- Needed: 3,000 a year, for a hand-cranked coffee mill with a level shaft. This is the burr that turns.
- Datum: the edge where its cone meets its rim; z forward, toward the incoming beans.
- Shaft: 9.96 mm, with a 4 × 16 mm spring pin across it at z −5.5.
- Fixed burr round it: cone of 30° a side, 40 mm across at the rim, a 33 mm throat from 6 to 11.5 mm in front of that rim, then a 35 mm mouth. It has 36 fine teeth and 12 coarse ribs. The cones touch at the finest setting and part by up to 1.4 mm.
- In front, a feed worm starts at z 17.3 and pushes whole beans this way.
- Behind, a 14 mm boss comes as near as z −12. Grounds fall past the rim into a 48 mm chamber.
- Jammed, it takes 11.6 N m.

Whole beans have to get in at the small end and leave as grounds at the large one. Five flutes, up to 5 mm deep, give them about 8 mm to the throat and carry them round against the ribs. The flutes' floor stays 3 mm above the 10 mm bore. Thirty saw teeth, 1 mm deep, do the fine cutting and run out 1 mm before the rim, leaving a plain land.

It is stainless 420, investment-cast, hardened, and ground on the lands. The teeth draw along the axis.

A 16 mm hub reaches back to z −10. It is as wide as the pin is long, and clears the boss by 2 mm. The pin carries 11,550 / 10 = 1,155 N at each side of the shaft. Round the hub the back is hollow, which saves metal and evens the casting's wall, with 3 mm left at the rim.

The hub is still the thickest place, so first castings should be checked there for sponginess.

CAD program (CadQuery, mm):

```python
"""Running burr. Deep flutes carry the beans round and up to the fine teeth. With stock: as cast, without holes."""

from math import asin, cos, degrees, radians, sin, tan
import cadquery as cq

BURR_R = 20
CONE_ANGLE = 30
RUNNER_L, RUNNER_RIM, RUNNER_HUB_D, RUNNER_HUB_L = 17, 2, 16, 10
HOLLOW_R, HOLLOW_END_R, HOLLOW_Z = 17, 11, 5
TOOTH_SKEW = 4  # the cutting faces pass the axis by this much, so that the two sets cross
RUNNER_TEETH, FLUTES, FLUTE_DEPTH, FLUTE_Z, RUNNER_FINE_L = 30, 5, 5, 12, 9
TOOTH_DEPTH, ROOT_R = 1, 0.6
RUNNER_LAND = 1
PIN_D, PIN_Z = 4, -5.5
SHAFT_D = 10


def polar(radius, angle):
    return cq.Vector(radius * cos(radians(angle)), radius * sin(radians(angle)), 0)


def cone_r(z):
    return BURR_R - z * tan(radians(CONE_ANGLE))


def gullets(count, width, side, levels, root_r=0):
    """The gaps between saw teeth. side: 1 in the fixed burr, -1 on the running one; width: share of the pitch;
    levels: (z, radius of the lands, depth)."""
    def on_face(r, turn=0):
        return polar(r, side * (degrees(asin(TOOTH_SKEW / r)) + turn))

    sections = []
    for z, r, depth in levels:
        root, clear, heel = on_face(r + side * depth), on_face(r - side * 2), on_face(r, width * 360 / count)
        beyond = heel + (heel - root) * 0.2
        section = cq.Wire.makePolygon([root, beyond, beyond - beyond.normalized() * (side * 2), clear], close=True)
        if root_r:
            corner = min(section.Vertices(), key=lambda v: (v.Center() - root).Length)
            section = section.fillet2D(root_r, [corner])
        sections.append(section.moved(cq.Location((0, 0, z))))
    gap = cq.Solid.makeLoft(sections, True)
    return [gap.rotate(cq.Vector(0, 0, 0), cq.Vector(0, 0, 1), k * 360 / count) for k in range(count)]


def run_out(z, land, full):
    """How far the fine gullets are lifted out of the cone at z: by nothing at full, by their whole depth at the land."""
    return TOOTH_DEPTH * (full - z) / (full - land)


stock = 0

hub, nose = RUNNER_HUB_D / 2, RUNNER_L + stock
hollow = [(hub, HOLLOW_Z), (HOLLOW_END_R, HOLLOW_Z)]
teeth = [(-1.5, cone_r(-1.5) + run_out(-1.5, RUNNER_LAND, RUNNER_FINE_L), TOOTH_DEPTH),
         *[(z, cone_r(RUNNER_FINE_L), TOOTH_DEPTH) for z in (RUNNER_FINE_L, FLUTE_Z)]]
flutes = [(3, cone_r(3) + 3, 2), *[(z, cone_r(FLUTE_Z), FLUTE_DEPTH) for z in (FLUTE_Z, RUNNER_L + 1)]]

burr = (
    cq.Workplane("XZ")
    .polyline([(HOLLOW_R, -RUNNER_RIM), (BURR_R + stock, -RUNNER_RIM), (BURR_R + stock, 0), (cone_r(nose) + stock, nose), (0, nose),
               (0, -RUNNER_HUB_L), (hub, -RUNNER_HUB_L), *hollow])
    .close()
    .revolve(360, (0, 0, 0), (0, 1, 0))
    .edges("%CIRCLE")
    .filter(lambda e: abs(e.Center().z - HOLLOW_Z) < 0.01)
    .fillet(1.5)
)
for gullet in gullets(RUNNER_TEETH, 0.75, -1, teeth) + gullets(FLUTES, 0.7, -1, flutes, ROOT_R):
    burr = burr.cut(gullet)
if not stock:
    burr = burr.cut(cq.Workplane("XY").circle(SHAFT_D / 2).extrude(2 * BURR_R, both=True))
    burr = burr.cut(cq.Workplane("YZ", origin=(0, 0, PIN_Z)).circle(PIN_D / 2).extrude(2 * BURR_R, both=True))

result = burr
```
